- Keeps water and clippings out of a robotic mower's tub, where the round cup with the blade motor slides up and down through a fixed drum.
- Datum: the common vertical axis; all sizes are radii.
- Drum, fixed: its rim runs from 61 to 66 mm. A steel ring clamps a flange 1.2 mm above the rim. Screw pads reach in to 65.7 mm.
- Cup, moving: 45 mm at its floor, widening to 46 mm. A plate clamps a flange 1.2 mm under the floor. Screw pads reach out to 41.3 mm.
- The cup's floor hangs 25 to 84 mm below the drum's rim.
- The motor that moves the cup has about 100 N to spare.
- Hose jets, mud, sun; moved a few times a week.
- 20,000 a year.

The room is a ring from 46 to 61 mm, and the length more than triples. Four folds do it, with inner radii of 48 and 56.5 mm. Their eight flanks are 10.9 mm long as moulded, 87 mm in all, so at 84 mm the wall unfolds and isn't stretched lengthwise. Closed to 25 mm, eight flanks of about 1.3 mm stack to 10 mm.

The ends seal differently. The lower flange is 1.5 mm thick and squeezed to 1.2. The upper one is 1.2 mm thick, with a bead of 1.55 mm that the ring presses by 23 %. Its edge ends at 65 mm, inside the screw pads; the lower bore of 41.6 mm clears the others.

EPDM stands water and sun. The piece is pressed between two side halves round a mandrel and blown off it. To pass the crests, the folds' narrow places stretch by 56.5 / 48, or 18 %.

CAD program (CadQuery, mm):

```python
"""Bellows. From the cup's floor, at its origin, to the top of the drum."""

import cadquery as cq

CUT_Z = 45
CUP_Z = 29
SHIELD_SCREW_R = 38
SQUEEZED = 1.2
DRUM_Z = 131
RING_BEAD = (62, 63.6, 1.55)


def profile(*points):
    """A half section of (radius, z) points, to be revolved about z."""
    return cq.Workplane("XZ").polyline(points).close()


def folds(root, crest, z0, z1, count, thick):
    """The two sides of a bellows' wall, each from the bottom up."""
    inside = [((root, crest)[k % 2], z0 + (z1 - z0) * k / (2 * count)) for k in range(2 * count + 1)]
    return inside, [(r + thick, z) for r, z in inside]


top, lip, bore = DRUM_Z - CUT_Z - CUP_Z, 1.5, SHIELD_SCREW_R + 3.6
inside, outside = folds(48, 56.5, 1, top - 1, 4, 2)
(near, far, high), flat = RING_BEAD, top + SQUEEZED
bead = [(far + 0.4, flat), (far, top + high), (near, top + high), (near - 0.4, flat)]
bellows = profile(
    (bore, -lip), (outside[0][0], -lip), *outside,
    (57, top), (65, top), (65, flat), *bead, (56.5, flat), (48, top + 0.2),
    *inside[::-1], (48, 0), (bore, 0),
).revolve(360, (0, 0, 0), (0, 1, 0))

result = bellows
```
